Please design the rail that finishes each side wall of our linear module and carries the edge of its cover strip. Heights are from the module's underside, widths from its middle plane.

- The wall's head is flat at 51 mm, from 37 to 48 mm out. It has M3 threads 7 mm deep at 41.5 mm out, the first 20 mm from the base's drive end, then seven steps of 195 mm.
- The strip is magnetic steel, 90 mm wide, and lies at 57 mm. A flexible magnet, 3 × 1.5 mm, centred 35 mm out, must hold it down from just below.
- The carriage's neck passes 31 mm out. Below, its shoulders reach 35.5 mm out and 47.5 mm high.
- The base is 1,410 mm long. The end plates must seat on the base alone.

The rail carries no machine load. Dry workshop air, chips. 2,000 a year, left and right together.

The section is the same all along and the load is slight, so this is an aluminium 6063 extrusion, sawn, drilled in a jig and anodised.

It is 6 mm high and reaches in to 32 mm, which leaves the carriage's neck 1 mm. A lip 2.5 mm thick hangs 2 mm down inside the wall with 0.3 mm of play, so the rail finds its line before the screws are tight. The lip ends at 49 mm, 1.5 mm above the carriage's shoulders.

The magnet's groove is 3.2 mm wide and 1.6 mm deep, so the magnet stays just under the strip. Eight countersinks of 6.9 mm sink the M3 heads below the surface, because the strip covers them.

The rail is 1,409 mm long, and its sawn ends stay 0.5 mm off the plates. It may be sawn up to 0.5 mm short but not over, so it never reaches a plate. The magnet is cut to the same length. The holes start 19.5 mm from the end at the base's drive end and 24.5 mm from the other, so left and right are drilled as two parts, 1,000 a year of each. The model below is the left one, seen from the drive end. The right one is its mirror image: the same sawn length, drilled from its other end.

At 1,404 mm the holes start 19.5 mm from either end, and one part turned round serves both sides. That saving is not worth the gap it leaves at the far plate: 5.5 mm wide and 6 mm high, it lets dust and chips in under the strip. The 0.5 mm gaps still pass fine dust.

The model, in CadQuery:

```python
"""Top rail, left one seen from the drive end; the right one is its mirror image.
x runs from its own sawn end, which lies 0.5 mm inside the base's drive end."""

import math
import cadquery as cq

UPPER_W = 96
WALL_Z = 51
TOP_Z = 57
LEDGE_Y = 37
RAIL_L, RAIL_LINE_Z, RAIL_BEVEL = 1409, 54, 1.2
RAIL_X = 0.5  # the sawn ends stay this far off both end plates, which seat on the base alone
RAIL_IN_Y, RAIL_LIP = 32, 2.5
RAIL_SCREW_Y = 41.5
RAIL_SINK_D = 6.9
RAIL_SCREW_X = [20 + k * 195 for k in range(8)]
MAGNET_Y, MAGNET_W, MAGNET_T = 35, 3, 1.5
CLEARANCE = {3: 3.4, 5: 5.5}


def corners(body, *points):
    """The body's long edges that run through these (y, z) points."""
    return body.edges("|X").filter(
        lambda e: any(math.hypot(e.Center().y - y, e.Center().z - z) < 1e-4 for y, z in points)
    )


def rail_profile():
    upper, lip = UPPER_W / 2, LEDGE_Y - 0.3
    body = (
        cq.Workplane("YZ")
        .polyline([
            (RAIL_IN_Y, TOP_Z), (RAIL_IN_Y, RAIL_LINE_Z), (lip - RAIL_LIP, RAIL_LINE_Z - 1), (lip - RAIL_LIP, WALL_Z - 2), (lip, WALL_Z - 2),
            (lip, WALL_Z), (upper, WALL_Z), (upper, TOP_Z),
        ])
        .close()
        .extrude(RAIL_L)
    )
    body = corners(body, (upper, TOP_Z)).chamfer(RAIL_BEVEL)
    body = corners(body, (upper, WALL_Z), (lip, WALL_Z - 2), (lip - RAIL_LIP, WALL_Z - 2), (RAIL_IN_Y, TOP_Z)).fillet(0.5)
    line = cq.Workplane("YZ").moveTo(upper, RAIL_LINE_Z).circle(0.5).extrude(RAIL_L)
    magnets = cq.Workplane("YZ").moveTo(MAGNET_Y, TOP_Z).rect(MAGNET_W + 0.2, 2 * (MAGNET_T + 0.1)).extrude(RAIL_L)
    return body.cut(line).cut(magnets)


rail = (
    rail_profile()
    .copyWorkplane(cq.Workplane("XY", origin=(0, 0, TOP_Z)))
    .pushPoints([(x - RAIL_X, RAIL_SCREW_Y) for x in RAIL_SCREW_X])
    .cskHole(CLEARANCE[3], RAIL_SINK_D, 90)
)

result = rail
```
